A teaching car needs a target on the inner end of each wheel shaft that a plug-in light-beam reader can count, with one pulse for every 12 mm of travel or less on a 66 mm wheel. The shaft end is 5.4 mm in diameter with flats 3.7 mm apart, 5.5 mm long from a shoulder to its tip, and moulded, so its size scatters a little; a deck lies 13.5 mm below the shaft's centre. Forty thousand a year are pushed on by hand, and they carry no load beyond their own weight.

A 66 mm wheel rolls 207 mm a turn, so 18 pulses would just do. I use 20 slots, one every 10.4 mm.

The disc is 25 mm across, which leaves 1 mm to the deck. Its slots are 3.4 mm long and 1.3 mm wide, centred 9.3 mm out, with a closed 1.5 mm rim outside them so that no loose teeth can snap off. It is moulded in black ABS to block the beam.

The disc is 2.5 mm thick, and a 9 mm hub adds 1 mm of grip on the shaft. The socket's arcs are 0.02 mm tight. Four pointed ribs bite 0.1 mm into the flats and crush as needed, so the push fit tolerates scatter in both mouldings.

The part in CadQuery (millimetres):

```python
"""Slotted disc."""

import cadquery as cq

STUB_D = 5.4
STUB_FLATS = 3.7
SOCKET_PRESS, RIB_R, RIB_BITE = 0.02, 0.35, 0.1  # sockets for the TT shaft, with their crush ribs
DISC_D = 25
DISC_T = 2.5
DISC_SLOTS = 20
DISC_HUB = (9, 1)


def flatted(diameter, flats, length):
    section = cq.Workplane("XY").circle(diameter / 2).extrude(length, both=True)
    return section.intersect(cq.Workplane("XY").box(diameter + 1, flats, 2 * length))


def stub_socket(length):
    """For the 5.4 x 3.7 TT shaft. The flats carry the torque. The arcs grip lightly, and two pointed crush ribs on each flat take up the mouldings' scatter."""
    ribs = (
        cq.Workplane("XY")
        .rarray(2, STUB_FLATS + 2 * (RIB_R - RIB_BITE), 2, 2)
        .polygon(4, 2 * RIB_R)
        .extrude(length, both=True)
    )
    return flatted(STUB_D - SOCKET_PRESS, STUB_FLATS + RIB_BITE, length).cut(ribs)


disc = (
    cq.Workplane("XY")
    .circle(DISC_D / 2)
    .polarArray(DISC_D / 2 - 3.2, 0, 360, DISC_SLOTS)
    .rect(3.4, 1.3)
    .extrude(DISC_T)
)
hub = cq.Workplane("XY").circle(DISC_HUB[0] / 2).extrude(-DISC_HUB[1])

result = disc.union(hub).cut(stub_socket(DISC_T))
```
